Chips 10.3 mm square and 2.5 high queue in an open channel on a vibrating track. They must not climb over each other, so the channel needs a lid.

The track is 32 wide and 169 long; measure from its inlet end and its centre line. The channel is 10.7 wide and 3.4 deep. Four M4 cap screws hold the track down, at 23.5 and 49.5 along and 11 either side, with 7 mm heads standing on the top face. The lid must come off without touching them. A stopper presses from above on the last chip, centred 164.2 along, and that chip has to stay uncovered. The operator should be able to see the queue and free a jam with a pick. The track may be tapped beside the channel. Sixty a year, static-safe.

A flat lid leaves 0.9 mm over a 2.5 mm chip, too little for one to ride up on another. It is 304 sheet, 1.5 thick, laser-cut: bare steel carries static away and needs no coating that could flake into the channel.

It covers the track's full 32 mm width and stops 158.2 along. The held chip begins at 159, so the stopper reaches it freely.

A slot 3 wide runs along the middle for most of the length. The queue shows through it and a pick goes in, but a 10.3 mm chip cannot come out. Round the four track screws the edges have notches 9 wide. They end 6.6 from the centre line, so the channel, 5.35 to its wall, stays closed. Six M3 screws in three pairs hold the lid against the vibration and go in with thread locker.

CAD program (OpenSCAD, mm):

```openscad
// Track cover, drawn in its place in the machine: the track's inlet end lies at x = -279.5,
// its centre line at y = 0, and its top, on which the cover rests, at z = 141.7.

$fn = 96;

CLEARANCE = 3.4;  // ISO 273 medium, M3
PART = 10.3;
PART_T = 2.5;
DECK_Z = 900;
TAPE_Z = 1040;
NOZZLE_R = 100;
TURRET_X = 30;
LOADER_X = -450;

PICK_FLOOR = TAPE_Z + 0.5 - PART_T;
TRACK_H = PART_T + 0.9;
STEP_DOWN = 0.3;  // the chips drop this far where they leave the track
CHUTE_END = 200;
NEST_FLOOR = PICK_FLOOR - DECK_Z;
NEST_STROKE = 5;
TRACK_FLOOR = NEST_FLOOR + STEP_DOWN;
TRACK_X = LOADER_X + CHUTE_END + 0.5 - TURRET_X;  // the track's inlet end
TRACK_HALF = 16;
TRACK_Z = TRACK_FLOOR + TRACK_H;  // the track's top
STOPPER_TIP_X = -NOZZLE_R - NEST_STROKE - PART;
TRACK_COVER_T = 1.5;
TRACK_SCREWS_X = [-256, -230];
TRACK_COVER_SCREWS_X = [-271, -205, -139];
SCREWS_Y = [-11, 11];  // both patterns

function span(width, middle = 0) = [middle - width / 2, middle + width / 2];

// A rectangle between two pairs of sides, with its corners rounded.
module rounded(xs, ys, r) {
    translate([min(xs) + r, min(ys) + r])
        offset(r)
            square([abs(xs[1] - xs[0]) - 2 * r, abs(ys[1] - ys[0]) - 2 * r]);
}

// A round-ended slot from one centre to another.
module slot(p, q, width) {
    hull()
        for (c = [p, q])
            translate(c)
                circle(d = width);
}

translate([0, 0, TRACK_Z])
    linear_extrude(TRACK_COVER_T)
        difference() {
            rounded([TRACK_X, STOPPER_TIP_X - 6], span(2 * TRACK_HALF), 1);
            slot([TRACK_X + 10, 0], [STOPPER_TIP_X - 16, 0], 3);
            for (x = TRACK_SCREWS_X, y = SCREWS_Y)
                rounded(span(9, x), [0.6 * y, 2 * y], 4);  // the cover lifts off past the track's screws
            for (x = TRACK_COVER_SCREWS_X, y = SCREWS_Y)
                translate([x, y])
                    circle(d = CLEARANCE);
        }
```
